The lower deck of a 3.5-inch camera quadcopter joins four motor arms below it to the electronics above, and every gram counts. Measured from its centre, with x toward the tail, M2 screws at x ±12.5, y ±21 mm and x ±46.5, y ±16 mm clamp the arms and carry 4 mm standoffs; boards on 20 and 25.5 mm square M2 patterns are centred at x ±25.25; two upright camera plates, with tabs 6.0 x 2.5 mm centred at x -53.5, y ±12.25, must stand without play along x; and a receiver of 11.6 x 20 mm is taped on top at x -1.5, y -13.5. Each arm brings 5 N of lift at x ±46.5, y ±65, where an 88.5 mm propeller turns above deck level; use is outdoors and dry, and we need 300 a year.

The deck must be flat, light and full of accurate holes, which suits 2 mm phenolic laminate, drilled and routed in one setting. At 300 a year no tool would pay.

The outline follows the load. Lobes of 3.2 mm radius leave 2.1 mm of material round each frame screw, and between them the edge draws in to a width of 34 mm. Windows remove material that no screw needs and leave an X of webs in each bay, which ties the board holes to the frame screws. Their corners have 1.1 mm radii, as a round cutter leaves them.

The camera plates' slots are 5.96 mm long for 6.0 mm tabs, so the tabs press in without play along x. They are 2.55 mm wide, which lets tabs of 2.5 mm enter. Laminate sold as 2.5 mm can be 0.1 mm or more thicker, and its tabs would then not enter, so the camera plates' sheet is measured first and CHEEK_T is set to its thickness. That makes the slots 0.05 mm wider than the sheet and moves their middles outward by half of any excess, as the camera plates' inner faces stay 22 mm apart. A slot with round ends would touch only the tab's corners, so these ends are flat, with 0.8 mm radius reliefs at the corners.

The part in CadQuery (millimetres):

```python
"""Main plate."""

import math
import cadquery as cq

M2_CLEAR = 2.2
PLATE_T = 2
MID_X, MID_Y = 12.5, 21  # screws through the arms' beams
END_X, END_Y = 46.5, 16  # screws through the arms' struts
LOBE_R = 3.2
BAY_X, BAY_WIDE, BAY_NARROW = 25.25, 25.5, 20  # the two standard square board patterns
CORNER_R, RELIEF_R = 1.1, 0.8  # inside corners left by the router's two cutters
CAGE_W, CHEEK_T = 22, 2.5
LOWER_TAB = (-56.5, -50.5)
TAB_PLAY, TAB_PRESS = 0.05, 0.04  # a slot is so much wider than its tab, and so much shorter
QUARTERS = ((-1, -1), (1, -1), (1, 1), (-1, 1))
MID_SCREWS = [(sx * MID_X, sy * MID_Y) for sx, sy in QUARTERS]
END_SCREWS = [(sx * END_X, sy * END_Y) for sx, sy in QUARTERS]
CHEEK_Y = (CAGE_W + CHEEK_T) / 2


def polar(r, angle, x=0, y=0):
    return x + r * math.cos(math.radians(angle)), y + r * math.sin(math.radians(angle))


def contour(circles):
    """An outline of lines and arcs drawn anticlockwise round circles (x, y, r); a negative r is a hollow, 0 a corner."""
    runs = []
    for (x0, y0, r0), (x1, y1, r1) in zip(circles, circles[1:] + circles[:1]):
        heading = math.degrees(math.atan2(y1 - y0, x1 - x0) - math.asin((r1 - r0) / math.hypot(x1 - x0, y1 - y0)))
        runs.append((polar(r0, heading - 90, x0, y0), polar(r1, heading - 90, x1, y1), r1))
    outline = cq.Workplane("XY").moveTo(*runs[0][0])
    for (_, end, r), following in zip(runs, runs[1:] + runs[:1]):
        outline = outline.lineTo(*end)
        if r:
            outline = outline.tangentArcPoint(following[0], relative=False)
    return outline.close()


def both_sides(circles):
    """The circles of the +y half, tail to nose, followed by their mirror images."""
    return circles + [(x, -y, r) for x, y, r in reversed(circles) if y]


def both_ends(circles):
    """The circles of the rear quarter, followed by their mirror images at the front."""
    return circles + [(-x, y, r) for x, y, r in reversed(circles) if x]


r = CORNER_R
waist, mid_lobe, end_lobe = (33.5, 45, -28), (MID_X, MID_Y, LOBE_R), (END_X, END_Y, LOBE_R)
side = both_ends([end_lobe, waist, mid_lobe, (0, 47.2, -25)])
nose = [(-52, 26, -8), (-56.5, 12.6, 5), (-62.5, 0, -8.7)]
slot_l, slot_w = LOWER_TAB[1] - LOWER_TAB[0] - TAB_PRESS, CHEEK_T + TAB_PLAY

plate = contour(both_sides([(END_X + 61, 0, -58.5), *side, *nose])).extrude(PLATE_T)

# windows on the centreline
middle = [contour([(31.5, 0, r), (39.3, -7.7, r), (40.2, -7, r), (40.2, 7, r), (39.3, 7.7, r)])]
# windows of the +y half, repeated at -y
paired = [
    contour([(-33.6, 3.1, r), (-39.3, 8.2, r), (-41.9, 8.2, r), (-41.9, 3.1, r)]),
    contour([(0, 8.2, r), (4.4, 14.9, r), (-4.4, 14.9, r)]),
]
for end in (1, -1):  # the windows leave an X of webs in each bay
    flank = [(25.25, 6.1, r), (31.2, 11.7, r), (31.5, 40.8, -27.9), (19.8, 14.2, r), (18.6, 12.6, r)]
    paired.append(contour([(end * x, y, radius) for x, y, radius in flank][::end]))
    middle.append(contour([(end * 19, 0, r), (end * 11.8, 7, r), (end * 6.5, 0, r), (end * 11.8, -7, r)][::end]))

for window in middle:
    plate = plate.cut(window.extrude(PLATE_T))
for window in paired:
    cutter = window.extrude(PLATE_T)
    plate = plate.cut(cutter).cut(cutter.mirror("XZ"))

# flat ends that the tab presses on, relieved at the corners
tab_slot = (
    cq.Workplane("XY", origin=(sum(LOWER_TAB) / 2, CHEEK_Y, 0))
    .rect(slot_l, slot_w)
    .extrude(PLATE_T)
    .rarray(slot_l - 2 * RELIEF_R, 1, 2, 1)
    .slot2D(slot_w + 2 * RELIEF_R, 2 * RELIEF_R, 90)
    .extrude(PLATE_T)
)
plate = plate.cut(tab_slot).cut(tab_slot.mirror("XZ"))

screws = cq.Workplane("XY").pushPoints(MID_SCREWS + END_SCREWS).circle(M2_CLEAR / 2).extrude(PLATE_T)
plate = plate.cut(screws)
for pitch in (BAY_WIDE, BAY_NARROW):
    for x in (-BAY_X, BAY_X):
        screws = (
            cq.Workplane("XY", origin=(x, 0, 0))
            .rarray(pitch, pitch, 2, 2)
            .circle(M2_CLEAR / 2)
            .extrude(PLATE_T)
        )
        plate = plate.cut(screws)

result = plate
```
